Please design the sunshade for an outdoor camera housing, 100 a year. Datum: centre of the camera's face, x inward, y aft, z up. The housing fills x 0 to 183, y ±145 and z ±92 (up to 96 within y ±44), with its top and bottom corners cut, in front at 27° from y -145, z ±62, and at the rear from y 145, z ±66 to y 106, z ±92; air must move all round it.

Supports are M5 pillar ends at y -160 (x 34 and 171, z -44 and 38) and y 175 (same x, z 44), and rubber pads at z 104, x 101.5, y ±27. Through the top pass a 66 mm square block at x 55, fitted later with a 92 mm round plate on it from z 108, and a 66 mm round mast foot at x 148, already there when the shade slides on toward +x. Keep open: front fins, 100 x 74 at x 94, z -7; a hand-pulled 96 x 26 cartridge on the front slope at (100, -114, 78), and its 8 mm turn latch, 18 mm further up the slope; rear switch and plugs at x 58 to 132, z 14. A hand presses 300 N at x 100, y -45.

One sheet can wrap front, top and rear, so I cut it flat by laser and fold it six times. 5052-H32 takes a 4 mm inside radius at 3 mm thickness, and needs no tool at this volume.

The strip is 198 mm wide, from x -12 to 186, so it shades the face by 12 mm. Its roof rests on the pads at z 104, which leaves 8 to 12 mm of air over the housing's flat top. It narrows to 7 mm over the front slope and 5 mm at the rear top edge, but stays open all the way. The block gets a 70 mm square opening. The mast foot gets a 70 mm slot that runs out through the edge at x 186, because the shade has to slide past it. Both have 2 mm of air. The 23 mm web between them lies right over the pads, so a hand's push goes into the housing there.

Windows of 103 x 87, 104 x 47 and 118 x 66 free the fins, cartridge and plugs. The M5 holes are 6.5 mm to absorb folding error. Turned-in lower edges stiffen the open ends, and cut edges are broken by 0.3 mm for hands.

The model, in CadQuery:

```python
"""Sun hood."""

from math import cos, radians, sin, tan
import cadquery as cq

EDGE_BREAK = 0.3  # on the cut edges that a hand meets
HALF_LENGTH = 145
SLOPE = 27
FRONT_FLAT = 62
FITTING_Z = 14
SINK_AT = (94, -7)
HOOD_T, HOOD_BEND_R, HOOD_X, HOOD_W, HOOD_CORNER_R = 3, 4, -12, 198, 3
HOOD_TOP, HOOD_ROOF = 107, (-78, 94)
FRONT_GAP, REAR_GAP = 15, 30
HOOD_FRONT, HOOD_REAR = -HALF_LENGTH - FRONT_GAP - HOOD_T, HALF_LENGTH + REAR_GAP + HOOD_T
FRONT_HEM, REAR_HEM = (-66, 26, 45), (-35, 30, 30)  # height of the fold, length, angle below level
FRONT_WINDOW, SLOPE_WINDOW, HOOD_WINDOW_R = (103, 87), (104, 47), 4
REAR_WINDOW, REAR_WINDOW_X = (118, 66), 103  # leaves 25 for the fingers all round the supply plug
FRONT_PILLARS = [(x, z) for x in (34, 171) for z in (-44, 38)]
REAR_PILLAR_Z = 44
REAR_PILLARS = [(x, FITTING_Z - REAR_PILLAR_Z) for x, _ in FRONT_PILLARS[::2]]
HOOD_HOLE, HOOD_PLAY = 6.5, 2
BAY_X, BAY_ALONG = 100, 35
BALL_X, MAST_X = 55, 148
SPACER = (66, 66)
SPACER_R = 8
FOOT_D = 66


def polar(radius, angle):
    return radius * cos(radians(angle)), radius * sin(radians(angle))


def grown(size, by):
    return size[0] + 2 * by, size[1] + 2 * by


RISE = tan(radians(SLOPE))
HOOD_LINE = [(HOOD_FRONT + polar(*FRONT_HEM[1:])[0], FRONT_HEM[0] - polar(*FRONT_HEM[1:])[1]), (HOOD_FRONT, FRONT_HEM[0]),
             (HOOD_FRONT, HOOD_TOP - (HOOD_ROOF[0] - HOOD_FRONT) * RISE), (HOOD_ROOF[0], HOOD_TOP),
             (HOOD_ROOF[1], HOOD_TOP), (HOOD_REAR, HOOD_TOP - (HOOD_REAR - HOOD_ROOF[1]) * RISE),
             (HOOD_REAR, REAR_HEM[0]), (HOOD_REAR - polar(*REAR_HEM[1:])[0], REAR_HEM[0] - polar(*REAR_HEM[1:])[1])]
FRONT = cq.Plane(origin=(0, -HALF_LENGTH, 0), xDir=(1, 0, 0), normal=(0, -1, 0))
REAR = cq.Plane(origin=(0, HALF_LENGTH, FITTING_Z), xDir=(1, 0, 0), normal=(0, 1, 0))
FACET = cq.Plane(
    origin=(BAY_X, -HALF_LENGTH + polar(BAY_ALONG, SLOPE)[0], FRONT_FLAT + polar(BAY_ALONG, SLOPE)[1]),
    xDir=(1, 0, 0),
    normal=(0, -sin(radians(SLOPE)), cos(radians(SLOPE))),
)


def inset(line, by):
    """The line moved to its right, with its corners kept sharp."""
    points = [cq.Vector(*p) for p in line]
    sides = [(b - a).normalized().cross(cq.Vector(0, 0, 1)) for a, b in zip(points, points[1:])]
    moved = [p + (m + n) * (by / (1 + m.dot(n)))
             for p, m, n in zip(points, sides[:1] + sides, sides + sides[-1:])]
    return [(p.x, p.y) for p in moved]


def rounded(face, at, size, radius):
    return face.moveTo(*at).rect(*grown(size, -radius)).offset2D(radius).extrude(HOOD_T + 1, both=True)


def holes(face, points):
    return face.pushPoints(points).circle(HOOD_HOLE / 2).extrude(HOOD_T + 1, both=True)


def hood_cutouts():
    """Windows and holes. The square block and the mast foot pass through with air all round."""
    front = cq.Workplane(FRONT).workplane(offset=FRONT_GAP)
    rear = cq.Workplane(REAR).workplane(offset=REAR_GAP)
    roof = cq.Workplane("XY").workplane(offset=HOOD_TOP - HOOD_T)
    slope = cq.Workplane(FACET).workplane(offset=FACET.toLocalCoords(cq.Vector(0, *HOOD_LINE[2])).z - HOOD_T)
    notch = FOOT_D + 2 * HOOD_PLAY
    return [
        rounded(front, SINK_AT, FRONT_WINDOW, HOOD_WINDOW_R),
        holes(front, FRONT_PILLARS),
        rounded(slope, (0, 0), SLOPE_WINDOW, HOOD_WINDOW_R),
        rounded(roof, (BALL_X, 0), grown(SPACER, HOOD_PLAY), SPACER_R + HOOD_PLAY),
        roof.moveTo(MAST_X + notch / 2, 0).slot2D(2 * notch, notch).extrude(HOOD_T + 1, both=True),
        rounded(rear, (REAR_WINDOW_X, 0), REAR_WINDOW, HOOD_WINDOW_R),
        holes(rear, REAR_PILLARS),
    ]


inner_line = inset(HOOD_LINE, HOOD_T)
hood = (
    cq.Workplane("YZ", origin=(HOOD_X, 0, 0))
    .polyline(HOOD_LINE + inner_line[::-1])
    .close()
    .extrude(HOOD_W)
)
for line, radius in ((HOOD_LINE, HOOD_BEND_R + HOOD_T), (inner_line, HOOD_BEND_R)):
    for y, z in line[1:-1]:
        hood = hood.edges(cq.selectors.NearestToPointSelector((HOOD_X + HOOD_W / 2, y, z))).fillet(radius)

for cutout in hood_cutouts():
    hood = hood.cut(cutout)

# corners of the sheet, at the hems and at the mouth of the mast notch
hood = hood.edges("<X or >X").filter(lambda e: abs(e.Length() - HOOD_T) < 0.01).fillet(HOOD_CORNER_R)

# all edges of the flat legs but the bend lines
hood = (
    hood.faces("%PLANE")
    .filter(lambda f: f.BoundingBox().xlen > HOOD_W - 1)
    .edges()
    .filter(lambda e: e.Length() < HOOD_W - 1)
    .chamfer(EDGE_BREAK)
)

result = hood
```
